Customers want to try a further small sensor on the side of their demonstration car. Design the upright piece that it is screwed to.

The piece stands on the flat top of a side rail; take that as zero height. Its outer face lies against a fixed plate, which offers a single M5 screw 7 mm up. A pillar's face is 9 mm to one side of that screw's axis, over the full height.

The sensor has one M5 screw. It sits about 29 mm up and must be adjustable by at least 4 mm in height. The piece must stay upright although only one screw holds it. Allow for a 20 N knock on the sensor, in any direction. Indoors; 10 a year.

One screw cannot stop a strip from turning, but the rail can. The lower edge is straight and stands on the rail, so the tab stays upright once the screw is tight.

It is a flat blank, 17 x 40 mm, laser-cut from 3 mm 6061-T6 and anodised. Half its width is 8.5 mm, which clears the pillar by 0.5 mm. The lower hole is 5.5 mm, 7 mm up. Above it a slot 5.5 mm wide lets the sensor's screw travel 5 mm, centred 29 mm up.

With the sensor at the top of its slot, a 20 N knock square to the face acts 24.5 mm above the lower screw: 490 N mm. At that hole 11.5 mm of width remains, with a modulus of 11.5 x 3² / 6 = 17 mm³, so the stress is 28 MPa. Along the rail, the same moment is taken by the edge, 6.5 mm to either side of the screw, with about 75 N.

The model, in CadQuery:

```python
"""Sensor tab. Its lower edge stands on the waist rail, so that one screw holds it upright."""

import cadquery as cq

BAR = 20
HALF = BAR / 2
CLEAR = {2.2: 2.4, 2.5: 2.7, 3: 3.4, 4: 4.5, 5: 5.5}
THICK = 3
SHEET_CORNER = 2
TAB_SCREW_UP = 17
TAB_WIDTH, TAB_HEIGHT, TAB_SLOT_UP, ADJUST = 17, 40, 29, 5

tab = (
    cq.Workplane("XY")
    .box(TAB_WIDTH, TAB_HEIGHT, THICK, centered=(True, False, False))
    .edges("|Z")
    .fillet(SHEET_CORNER)
)
screw = (
    cq.Workplane("XY")
    .center(0, TAB_SCREW_UP - HALF)
    .circle(CLEAR[5] / 2)
    .extrude(THICK)
)
slot = (
    cq.Workplane("XY")
    .center(0, TAB_SLOT_UP)
    .slot2D(ADJUST + CLEAR[5], CLEAR[5], 90)
    .extrude(THICK)
)

result = tab.cut(screw).cut(slot)
```
